- Keeps loose signal wires off an encoder's circuit board and off the shaft nut turning in its middle.
- Datum: the board's back face and the shaft axis, z away from the board.
- Board: 60 mm across. M3 threads lie below it at radius 26, at 10° and 205°; three other screw heads, 2.4 mm high, stand at the same radius.
- Nut: 15 mm across its corners; the shaft ends at z 11.4.
- Plug socket: 13.9 × 6 mm, 5.5 mm high, centred at (0, 21), with the plug leaving outwards.
- A cable clip, 2 mm thick, goes under the head of the 10° screw. Both screws are alike.
- Outer cover: 78 mm bore, ceiling at z 14.4.
- Up to 100 °C, near electrical parts. 8,000 a year; the mould has no slides.

Only the nut needs height, so the cap is a low lid with a dome. I mould it in flame-retardant, glass-filled PBT, which stays stiff at 100 °C.

- **Lid:** 61 mm across and 4.8 mm high, with 1.3 mm walls. It stands on the board's rim and clears the screw heads by 1.1 mm. Outside it, about 8.5 mm remains for the wires.
- **Dome:** 22.4 mm across and 13.5 mm high. It clears the shaft's end by 0.8 mm and the ceiling by 0.9 mm.
- **Socket:** a window 15.4 mm wide, open to the rim, lets the socket stand through and the plug go in with the cap on.
- **Screws:** two bosses carry the clamping force down to the board. The one at 205° is raised by 2 mm, the clip's thickness, so both screws reach equally deep.
- **Mould:** walls lean by 3°, and the window widens upwards, so everything parts in one straight pull.

The part in CadQuery (millimetres):

```python
"""Encoder cap. Keeps the harness off the board and off all that turns; it stands on the board's rim, with a window for the socket."""

import math
import cadquery as cq

DRAFT = 1
CLEARANCE = {3: 3.4, 5: 5.5, 10: 11}
BOARD_SCREW_R = 26
CAP_D, CAP_H, CAP_WALL, CAP_DRAFT, DOME_D, DOME_H = 61, 4.8, 1.3, 3, 22.4, 13.5  # over the board and the shaft's nut
CAP_SCREW_ANGLES = (10, 205)
CAP_BOSS_D = 6.4
CAP_WINDOW = (15.4, 17.2)
CLIP_T = 1


def polar(radius, angle):
    return (radius * math.cos(math.radians(angle)), radius * math.sin(math.radians(angle)))


CAP_SCREWS = [polar(BOARD_SCREW_R, a) for a in CAP_SCREW_ANGLES]


def cap_body(inset=0.0):
    """The cap's outside, or with an inset the room within it."""
    rim, dome, lid, top, lean = CAP_D / 2 - inset, DOME_D / 2 - inset, CAP_H - inset, DOME_H - inset, math.tan(math.radians(CAP_DRAFT))
    return (
        cq.Workplane("XZ")
        .polyline([(0, 0), (rim, 0), (rim - lid * lean, lid), (dome, lid), (dome - (top - lid) * lean, top), (0, top)])
        .close()
        .revolve()
        .edges("%CIRCLE and (not <Z)")
        .fillet(0.6 if inset else 1)
    )


def cap_room():
    """The room within the cap, less the two screws' bosses."""
    room = cap_body(CAP_WALL)
    for angle in CAP_SCREW_ANGLES:
        boss = (
            cq.Workplane("XY", origin=(0, 0, CAP_H))
            .transformed(rotate=(0, 0, angle))
            .center(CAP_D / 2, 0)
            .slot2D(CAP_D - 2 * BOARD_SCREW_R + CAP_BOSS_D, CAP_BOSS_D)
            .extrude(-CAP_H, taper=DRAFT)
        )
        room = room.cut(boss)
    return room


width, edge = CAP_WINDOW
pad = cq.Solid.makeCone(CAP_BOSS_D / 2 - 0.1, CAP_BOSS_D / 2 - 0.2, 2 * CLIP_T, pnt=cq.Vector(*CAP_SCREWS[1], CAP_H))
holes = cq.Workplane("XY").pushPoints(CAP_SCREWS).circle(CLEARANCE[3] / 2).extrude(DOME_H)
window = (
    cq.Workplane("XY", origin=(0, edge + CAP_D / 4, 0))
    .placeSketch(cq.Sketch().rect(width, CAP_D / 2).vertices().fillet(1))
    .extrude(CAP_H, taper=-CAP_DRAFT)
)

cap = (
    cap_body()
    .cut(cap_room())
    .union(cq.Workplane(obj=pad))  # as high as the clip under the other screw
    .cut(holes)
    .cut(window)
)

result = cap
```
